- Level high-vacuum manifold that feeds ten valves from one pump; 40 a year.
- Datum: mid-length, on the axis.
- Both ends enter weld sockets of 104.2 bore, whose floors lie 525 from the datum. Bore through the flanges: 100.
- On the right, ten stubs of 28 outside diameter, at 140, 225, 310, 395 and 480 to either side.
- On the left, an equal branch to the pump at -145, at right angles, and a 28 stub at +275.
- On top, a 28 stub at -110. Two hanger bosses, 22 across, are welded on top at -360 and +270.
- Each right-hand stub carries a valve of 1 kg and a vessel of 2 kg.
- One atmosphere outside; baked at 120 °C.
- Only one shared machine mills work of this length, so time on it counts.

A length of 304 tube, 104 x 2 and 1,050 long, fits the sockets and keeps the full bore of 100. Under outside pressure a plain tube like this buckles at about 30 bar, so 2 mm leaves plenty for the holes, and it is thick enough to weld without burning through.

All openings are cut in one visit to the long mill. The twelve stub holes are 28.1 across, a close fit that centres each stub for its weld. In a 2 mm wall a stub can still lean by nearly 3 degrees or slide in, so a jig holds it square and at its depth until it is tacked.

For the branch I cut two 45 degree mitres that meet toward the axis, and the branch is cut to match. That gives a flat-sided joint over the whole bore, with no saddle curve to follow. The mitres meet in a radius of 12, so an end mill can cut the notch and there is no sharp corner where the weld turns.

The model, in build123d:

```python
"""Manifold tube."""

from build123d import *

X, Y, Z = Vector(1, 0, 0), Vector(0, 1, 0), Vector(0, 0, 1)
UP = (Align.CENTER, Align.CENTER, Align.MIN)
BOTH = (-1, 1)
KF25 = (40, 26.2, 28, 24)
WEB = 3.9
CF_SOCKET = 10
PIPE_R = 52
PIPE_WALL = 2
WELD_PLAY = 0.1
MANIFOLD_X, MANIFOLD_Y, MANIFOLD_HALF = 1275, 625, 535
PORT_X, PORT_PITCH, PORT_FIRST, PORTS_A_SIDE = 1411.5, 85, 140, 5
PORT_YS = sorted(MANIFOLD_Y + s * (PORT_FIRST + k * PORT_PITCH) for s in BOTH for k in range(PORTS_A_SIDE))
COLD_GAUGE_Y = 515
BRANCH_Y = 480
CF_FACE = 90
MANIFOLD_VENT_Y = 900
PORT_HOLE = KF25[2] + WELD_PLAY
MANIFOLD_CROTCH = 12
LEG = 50
STUB_FACE = PORT_X - LEG - WEB - MANIFOLD_X


def at(point, z=Z, x=None):
    """A place whose z axis, and x axis if given, point the ways named."""
    return Location(Plane(origin=point, z_dir=z, x_dir=x))


def rod(points, way, d, length, mode=Mode.ADD):
    with Locations(*[at(p, way) for p in points]):
        Cylinder(d / 2, length, align=UP, mode=mode)


def drill(points, way, d, depth):
    rod(points, way, d, depth, Mode.SUBTRACT)


def pipe(start, way, length, r=PIPE_R):
    rod([start], way, 2 * r, length)
    drill([start], way, 2 * (r - PIPE_WALL), length)


def wedge(reach, crotch, mode, y=0):
    """The two mitres of an equal tee whose branch leaves toward -x."""
    with BuildSketch() as outline:
        Polygon((0, y), (-reach, y + reach), (-reach, y - reach), align=None)
        fillet(outline.vertices().sort_by(Axis.X)[-1], crotch)
    extrude(outline.sketch, reach, both=True, mode=mode)


half = MANIFOLD_HALF - CF_SOCKET
with BuildPart() as tube:
    pipe((0, -half, 0), Y, 2 * half)
    wedge(CF_FACE, MANIFOLD_CROTCH, Mode.SUBTRACT, BRANCH_Y - MANIFOLD_Y)
    drill([(0, y - MANIFOLD_Y, 0) for y in PORT_YS], X, PORT_HOLE, STUB_FACE)
    drill([(0, MANIFOLD_VENT_Y - MANIFOLD_Y, 0)], -X, PORT_HOLE, STUB_FACE)
    drill([(0, COLD_GAUGE_Y - MANIFOLD_Y, 0)], Z, PORT_HOLE, STUB_FACE)

result = tube.part
```
